This floor of a roof camera's base (400 a year) carries a battery below and a circuit board above, keeps IP56 jets out of the space above it, and bears 210 N pulling upwards. From its underside and centre, x forward, in mm: M4 screws from a plate at (±20.1, ±28.7), pin Ø3 at (−33, 0); a shell, bore 72, outside 79.4, seated at height 18.8, pin Ø1.5 at (−37.8, 0); M3 × 35 screws, each with a 7 × 0.5 washer, at (±11.1, ±30.5) into threads starting at 39. The battery enters from below, x −26.8 to 33.8, 46.7 wide with a tapered nose, 17.3 high, its 6.3 high foot reaching the front edge, toe at height 3, latch at 9; the board, radius 33.2, lies at 22.2 on M2 screws at radius 30.5 (60°, 180°, 300°), its 1.6 W processor reaching down to 19.7 and its contact block, 5.8 × 15.8 with an O-ring round it, to 17 at x 21. A Ø6 stick-on membrane vent lies on the floor's upper side at (14, 16).

The part is a round seat with a pocket from each side, and it must carry heat. I turn it from 6061-T6 and mill the pockets.

The battery's bay is 17.6 deep and the board's tray starts at 19.2, which leaves a 1.6 mm floor. The processor sits 0.5 mm above it, a gap for a soft thermal pad. Bay corners have a 3.5 mm radius for the cutter, and a 1 mm chamfer leads the battery in. Undercut ledges front and rear hold latch and toe.

A 71.94 mm spigot centres the shell and has a groove for a 1 mm O-ring. The seats for the M3 screws' washers lie 9.5 mm up in 7.5 mm bores, each with a 4.5 mm O-ring seat above that the washer bridges, since these screws pass into the dry side. The M4 threads, at 53 N each, are blind for the same reason. Lobes left standing in the tray carry the board. A 1.5 mm hole under the membrane vent lets the dry side breathe. Two pockets from below save about 11 g.

The part in CadQuery (millimetres):

```python
"""Bottom ring."""

import math
import cadquery as cq

PITCH = {2: 0.4, 2.5: 0.45, 3: 0.5, 4: 0.7, 6: 1}  # ISO 261
CLEAR = {2: 2.4, 2.5: 2.9, 3: 3.4, 4: 4.5, 6: 6.6}  # ISO 273, medium
LEAD = 0.3  # lead-in chamfer
SLIP = 0.06  # play of a pilot or a bonded seat
GLAND_W, GLAND_DEEP = 1.3, 0.75
FIT = 0.1  # play in a pin's loose hole; a bonded pin has half
PIN_DEEP = 2.4
MOUNT_TAP = 8.5
POWER_TAP = 4.6
MOUNT_R, MOUNT_TURN = 35, 55  # four M4
MOUNT_PIN = (-33, 0)
MOUNT_PIN_D = 3
MOUNT_PIN_DEEP = 4.5
BODY_R, FOOT_R = 40.1, 39.4
RING_TOP = 18.8
SEAM_R = 39.7
SHELL_BORE = 72
SPIGOT_TOP, RING_GLAND_Z = 22.2, 20.4
BAY_HALF, DOOR_H = 23.6, 6.5
BAY_BACK, BAY_FRONT, BAY_CHEEK, BAY_NOSE, BAY_TOP, BAY_CORNER = -27, 34, 26, 11, 17.6, 3.5
BAY_LEAD = 1  # chamfer of the bay's mouth and of the battery's top
CATCH_Z, TOE_Z, CATCH_H, CATCH_D, CATCH_RUN, CATCH_DEEP = 9, 3, 3, 20, 6, 1.5  # ledges for the latch in front and the toe behind
TRAY_R, TRAY_Z, TRAY_LOBE, TRAY_FILLET = 33.5, 19.2, 3.3, 3.2  # room under the power board
TIE_R = 32.5
TIE_TURN = 70
TIE_SEAT = 9.5
TIE_BORE = 7.5
TIE_GLAND_D = 3 + 2 * GLAND_DEEP  # an O-ring seals on each tie screw's plain shank
RING_POCKET, RING_POCKET_Y, RING_POCKET_DEEP = (13, 11.4), 31.2, 14.5
POWER_SCREW_R, POWER_REST = 30.5, (30.5, 0)
CONTACT_X = 21
CONTACT_SIZE = (6, 16)
BASE_VENT = (14, 16)
VENT_HOLE = 1.5
SHELL_PIN = (-37.8, 0)
SHELL_PIN_D = 1.5


def polar(radius, degrees):
    return radius * math.cos(math.radians(degrees)), radius * math.sin(math.radians(degrees))


def around(radius, *turns):
    return [polar(radius, turn) for turn in turns]


def corners(width, height):
    return [(i * width / 2, j * height / 2) for i, j in ((1, 1), (-1, 1), (-1, -1), (1, -1))]


def gland(radius, z):
    """An O-ring groove in a rising outside profile."""
    low, high = z - GLAND_W / 2, z + GLAND_W / 2
    return [(radius, low), (radius - GLAND_DEEP, low), (radius - GLAND_DEEP, high), (radius, high)]


def blind_holes(points, z, d, deep):
    """Cutters that start at height z and run up, or down if deep is negative."""
    return cq.Workplane("XY", origin=(0, 0, z)).pushPoints(points).circle(d / 2).extrude(deep)


def tapped_holes(points, z, m, deep):
    drill_depth = deep + math.copysign(2 * PITCH[m], deep)
    return blind_holes(points, z, m, deep).union(blind_holes(points, z, m - PITCH[m], drill_depth))


MOUNT_SCREWS = corners(*polar(2 * MOUNT_R, MOUNT_TURN))
TIE_SCREWS = corners(*polar(2 * TIE_R, TIE_TURN))
POWER_SCREWS = around(POWER_SCREW_R, 60, 180, 300)
SPIGOT_R = (SHELL_BORE - SLIP) / 2

# The battery's bay and its chamfered mouth
side = [(BAY_BACK, BAY_HALF), (BAY_CHEEK, BAY_HALF), (BAY_FRONT, BAY_NOSE)]
bay_outline = [(x, -y) for x, y in side] + side[::-1]
bay = cq.Workplane("XY").polyline(bay_outline).close().extrude(BAY_TOP).edges("|Z").fillet(BAY_CORNER)
bay_mouth = (
    cq.Workplane("XY", origin=(0, 0, -BAY_LEAD))
    .polyline(bay_outline).close()
    .offset2D(BAY_LEAD, "intersection")
    .extrude(2 * BAY_LEAD + FIT)
    .edges("|Z").fillet(BAY_CORNER + BAY_LEAD)
    .faces(">Z").edges().chamfer(BAY_LEAD + FIT)
)

# The tray is drawn smaller by its fillet, then grown, which rounds its outer corners
lobe_d = 2 * (TRAY_LOBE + TRAY_FILLET)
lobes = (
    cq.Workplane("XY", origin=(0, 0, TRAY_Z))
    .pushPoints([*TIE_SCREWS[1:3], POWER_SCREWS[1], POWER_REST])  # lobes carry the power board
    .circle(lobe_d / 2)
)
for tie, screw in zip(TIE_SCREWS[::3], POWER_SCREWS[::2]):
    dx, dy = screw[0] - tie[0], screw[1] - tie[1]
    lobes = lobes.moveTo(tie[0] + dx / 2, tie[1] + dy / 2).slot2D(
        math.hypot(dx, dy) + lobe_d, lobe_d, math.degrees(math.atan2(dy, dx))
    )
tray = (
    cq.Workplane("XY", origin=(0, 0, TRAY_Z))
    .circle(TRAY_R - TRAY_FILLET)
    .extrude(-1)
    .cut(lobes.extrude(-1))
    .faces(">Z").wires().toPending()
    .offset2D(TRAY_FILLET)
    .extrude(SPIGOT_TOP, combine=False)
)

ring_pockets = (
    cq.Workplane("XY")
    .pushPoints([(0, -RING_POCKET_Y), (0, RING_POCKET_Y)])
    .rect(*RING_POCKET)
    .extrude(RING_POCKET_DEEP)
    .edges("|Z").fillet(BAY_CORNER)
)
contact_slot = cq.Workplane("XY").moveTo(CONTACT_X, 0).slot2D(CONTACT_SIZE[1], CONTACT_SIZE[0], 90).extrude(TRAY_Z)
contact_rim = cq.selectors.BoxSelector(
    (CONTACT_X - CONTACT_SIZE[0] / 2 - LEAD, -CONTACT_SIZE[1] / 2 - LEAD, TRAY_Z - LEAD),
    (CONTACT_X + CONTACT_SIZE[0] / 2 + LEAD, CONTACT_SIZE[1] / 2 + LEAD, TRAY_Z + LEAD),
    boundingbox=True,
)

CATCH_X = (BAY_FRONT + CATCH_DEEP - CATCH_D / 2, BAY_BACK - CATCH_DEEP + CATCH_D / 2)
RING_PROFILE = [(FOOT_R - LEAD, 0), (FOOT_R, LEAD), (SEAM_R, RING_TOP - LEAD), (SEAM_R - LEAD, RING_TOP), (SPIGOT_R, RING_TOP),
                *gland(SPIGOT_R, RING_GLAND_Z), (SPIGOT_R, SPIGOT_TOP - LEAD), (SPIGOT_R - LEAD, SPIGOT_TOP)]

ring = (
    cq.Workplane("XZ")
    .polyline([(0, 0), *RING_PROFILE, (0, SPIGOT_TOP)]).close()
    .revolve(360, (0, 0, 0), (0, 1, 0))
    .cut(bay)
    .cut(cq.Workplane("XY").box(BODY_R, 2 * BAY_HALF, DOOR_H, centered=(False, True, False)))  # the battery's foot shows here
    .cut(bay_mouth)
)
for x, z in zip(CATCH_X, (CATCH_Z, TOE_Z)):  # the ledges of latch and toe
    ring = ring.cut(
        cq.Workplane("XY", origin=(x, 0, z)).slot2D(CATCH_RUN + CATCH_D, CATCH_D, 90).extrude(CATCH_H)
    )
ring = ring.cut(tray).cut(contact_slot).edges(contact_rim).chamfer(LEAD)
ring = ring.cut(blind_holes([BASE_VENT], TRAY_Z, VENT_HOLE, -TRAY_Z)).cut(ring_pockets)

# Holes from below
ring = (
    ring.cut(blind_holes(TIE_SCREWS, 0, CLEAR[3], SPIGOT_TOP + 1))
    .cut(blind_holes(TIE_SCREWS, 0, TIE_BORE, TIE_SEAT))
    .cut(blind_holes(TIE_SCREWS, 0, TIE_GLAND_D, TIE_SEAT + GLAND_W))
    .cut(tapped_holes(MOUNT_SCREWS, 0, 4, MOUNT_TAP))
    .cut(blind_holes([MOUNT_PIN], 0, MOUNT_PIN_D + FIT, MOUNT_PIN_DEEP))
    .cut(
        cq.Workplane(
            obj=cq.Solid.makeCone(
                (MOUNT_PIN_D + FIT) / 2 + LEAD, (MOUNT_PIN_D + FIT) / 2, LEAD, cq.Vector(*MOUNT_PIN, 0), cq.Vector(0, 0, 1)
            )
        )
    )
)

# Holes from above
ring = (
    ring.cut(tapped_holes(POWER_SCREWS, SPIGOT_TOP, 2, -POWER_TAP))
    .cut(blind_holes([SHELL_PIN], RING_TOP, SHELL_PIN_D + FIT / 2, -PIN_DEEP))
)

result = ring
```
